- Closes a round hole, 132 mm across, in the floor of an electrical cabinet, and carries the entries for all cables from the machine below.
- The floor is 1.5 mm mild steel. A mounting plate lies 8.5 mm above it, with a 134 mm window over the same centre.
- Twelve cables of 3 to 7 mm enter, with plugs up to 16 x 13 mm already fitted. They share six split M25 x 1.5 glands, 30 mm across flats.
- Three motor cable pairs rise through bushes below. These are 46.6 mm from the centre, at 15°, 135° and 255°, and should run straight up.
- The cables' own weight is the only steady load; a hand may tug at them.
- 120 a year.

The cabinet's floor is too thin to thread, so a thicker disc carries the glands. At 4 mm it gives nearly three turns of M25 x 1.5, enough for nylon glands, and saves six lock nuts that would be hard to reach from below. It also stays under the mounting plate, 8.5 mm up.

The disc is 144 mm across and overlaps the floor by 6 mm all round, which leaves an edge to weld. It is S235, laser-cut, tapped flat and coated with the cabinet.

Three threads sit straight above the motor bushes. The other three lie midway between them on the same circle, so neighbours are 46.6 mm apart. A gland's corners measure 35 mm, which leaves about 12 mm for a spanner. The outer corners stay within 64 mm of the centre, inside the 134 mm window above.

The part in build123d (millimetres):

```python
"""Gland plate."""

from build123d import *

GLAND_D = 25
LEG_ANGLES = (270, 30, 150)
BUSH_AT = (45, -12)
GLAND_PLATE = (144, 4)
UP = (Align.CENTER, Align.CENTER, Align.MIN)


def through(d, points):
    with Locations(*points):
        Hole(d / 2)


ENTRY_ANGLES = [a + turn for turn in (0, 60) for a in LEG_ANGLES]  # over each servo's bush, and midway between

with BuildPart() as plate:
    Cylinder(GLAND_PLATE[0] / 2, GLAND_PLATE[1], align=UP)
    through(GLAND_D, [Vector(BUSH_AT).rotate(Axis.Z, a) for a in ENTRY_ANGLES])

result = plate.part
```
